- Job: cover one small motor and its rotor bearing on top of a toy quadcopter's pod, let the heat out and keep the motor from working upward. 400,000 a year.
- Datum: rotor axis, x outboard, z up from the body's seam. Sizes in mm.
- Seat: a ledge at z 7.4 in a pocket outlined by radius 5.75 on the rotor and 6.85 at x −13, with an arm 3.5 wide to a round end of radius 2.95 at x −32. There a hole 3.4 across goes down to z 4.4, with a 1.4 × 5 screw from below through a 0.9 floor.
- Motor: 8 across, at x −12.6, top at z 11; two leads loop up to z 13.8 on its inboard side. It makes about 1 W of heat in hover.
- Rotor: a turning collar, 4.2 across, rises through the cap to z 13.1. The bearing tube under it is 6.8 across, up to z 10.8.
- Propeller: its hub, 6.5 across, stands on the collar and turns from z 13.1 up. Elsewhere within 19 of the rotor, nothing above z 20.

Two heights are needed, so the cap has a low plinth over the bearing, up to z 12.6, and a tower over the motor, up to z 18.6. That clears the leads' loop and stays under the propeller. It is moulded in ABS with a 1.15 wall, and the sides lean 5 to 6° so that it leaves the mould easily. The arm to the ear is 3.2 wide and 2.4 thick; solid, it would be about twice that wall and sink on top. So a groove cores it from below, 1 wide and 1.2 deep, from x −29 to −20, which leaves about 1.1 at each side and 1.2 on top; the ear, thick round its screw hole, may still sink a little.

Six slots, 1.6 wide, let the heat out. They run up the tower's side and out through its top edge, so blades in the mould form them on the straight pull.

A post hangs from the tower's roof to 0.4 above the motor, 2.4 outboard of its middle and clear of the leads. If the motor's fit slackens, it can rise only that far and its pinion stays in mesh.

The collar turns in a 5.2 hole with 0.5 all round. One screw holds the cap, in a 3.1 boss under the ear, and the pocket does the locating.

CAD program (CadQuery, mm):

```python
"""Motor cap."""

import math
import cadquery as cq

DRAFT = 0.6
PILOT_D = 1.1
PILOT_L = 4.8
BOSS_D = 3.1
MODULE = 0.4
PINION_TEETH = 9
GEAR_TEETH = 54
CENTRES = MODULE * (PINION_TEETH + GEAR_TEETH) / 2
MOTOR_L = 16.5
FLANGE_Z = -6.5
FLANGE_T = 1
MOTOR_Z = FLANGE_Z + FLANGE_T
MOTOR_STOP = (2.4, 1.3, 0.4)  # a post in the cap keeps the motor in mesh: offset, diameter, gap
COLLAR_D = 4.2
CAP_Z, CAP_WALL, PLINTH_TOP, TOWER_TOP = 7.4, 1.15, 12.6, 18.6
PLINTH_R, TOWER_R, TOWER_X, CAP_LEAN = 5.6, 6.7, -13, 6
VENTS, VENT_W = [(35, 11), (85, 14), (135, 13.4)], 1.6  # angle from inboard, height of the sill
EAR_X, EAR_D, EAR_TOP, TAB_W, EAR_FOOT = -32, 5.6, 10.2, 3.2, 4.4
GROOVE_X, GROOVE_W, GROOVE_H = (-29, -20), 1, 1.2  # cores the arm to the ear from below, so that it doesn't sink on top


def post(x, d, z0, z1, draft=DRAFT):
    """A round post or hole, d across at z0, that narrows toward z1 by its draft."""
    high = z1 - z0
    end_r = d / 2 - high * math.tan(math.radians(draft))
    return (
        cq.Workplane("XZ", origin=(x, 0, z0))
        .polyline([(0, 0), (d / 2, 0), (end_r, high), (0, high)])
        .close()
        .revolve(360, (0, 0, 0), (0, 1, 0))
    )


def block(x, length, width, z0, z1, draft=DRAFT):
    """A block length by width at z0, that narrows toward z1 by its draft."""
    return cq.Workplane("XY", origin=(x, 0, z0)).rect(length, width).extrude(z1 - z0, taper=draft)


def cap_outline(more=0):
    """The foot of the motor cap, in a pod's frame."""
    lean = math.asin((TOWER_R - PLINTH_R) / -TOWER_X)
    (x0, y0), (x1, y1) = [
        (x + (r + more) * math.sin(lean), (r + more) * math.cos(lean))
        for x, r in ((0, PLINTH_R), (TOWER_X, TOWER_R))
    ]
    return (
        cq.Workplane("XY", origin=(0, 0, CAP_Z))
        .moveTo(x0, -y0)
        .threePointArc((PLINTH_R + more, 0), (x0, y0))
        .lineTo(x1, y1)
        .threePointArc((TOWER_X - TOWER_R - more, 0), (x1, -y1))
        .close()
    )


def cap_body(wall=0):
    """Plinth and tower, wall deep."""
    plinth = (
        cap_outline(-wall)
        .extrude(PLINTH_TOP - wall - CAP_Z, taper=CAP_LEAN)
        .faces(">Z")
        .edges()
        .fillet(1.3 - wall)
    )
    tower = (
        post(TOWER_X, 2 * (TOWER_R - wall - 0.15), CAP_Z, TOWER_TOP - wall, CAP_LEAN - 1)
        .faces(">Z")
        .edges()
        .fillet(1.5 - wall)
    )
    return plinth.union(tower)


def cap_vents(angle, sill, length=4.8):
    """A pair of vents, one on each side, that narrow toward the sill."""
    high = TOWER_TOP + 1 - sill
    more = 2 * high * math.tan(math.radians(1))
    return (
        cq.Workplane("XY", origin=(TOWER_X, 0, TOWER_TOP + 1))
        .polarArray(TOWER_R - 0.6, 180 - angle, 2 * angle, 2)
        .slot2D(length + more, VENT_W + more)
        .extrude(-high, taper=1)
    )


def make_motor_cap():
    ear = post(EAR_X, EAR_D, CAP_Z, EAR_TOP, 3).faces(">Z").edges().fillet(0.3)
    cap = (
        cap_body()
        .union(block((EAR_X + TOWER_X) / 2, TOWER_X - EAR_X, TAB_W, CAP_Z, EAR_TOP - 0.4, 3))
        .union(ear)
        .union(post(EAR_X, BOSS_D, EAR_FOOT, CAP_Z, -DRAFT))
        .cut(post(EAR_X, PILOT_D, EAR_FOOT, EAR_FOOT + PILOT_L, 0))
        .cut(block(sum(GROOVE_X) / 2, GROOVE_X[1] - GROOVE_X[0], GROOVE_W, CAP_Z, CAP_Z + GROOVE_H))
        .cut(cap_body(CAP_WALL))
    )
    for angle, sill in VENTS:
        cap = cap.cut(cap_vents(angle, sill))
    return cap.cut(post(0, COLLAR_D + 1, PLINTH_TOP - 2, PLINTH_TOP + 1, 0)).union(
        post(
            MOTOR_STOP[0] - CENTRES,
            MOTOR_STOP[1],
            MOTOR_Z + MOTOR_L + MOTOR_STOP[2],
            TOWER_TOP - CAP_WALL / 2,
            -DRAFT,
        )
    )


result = make_motor_cap()
```
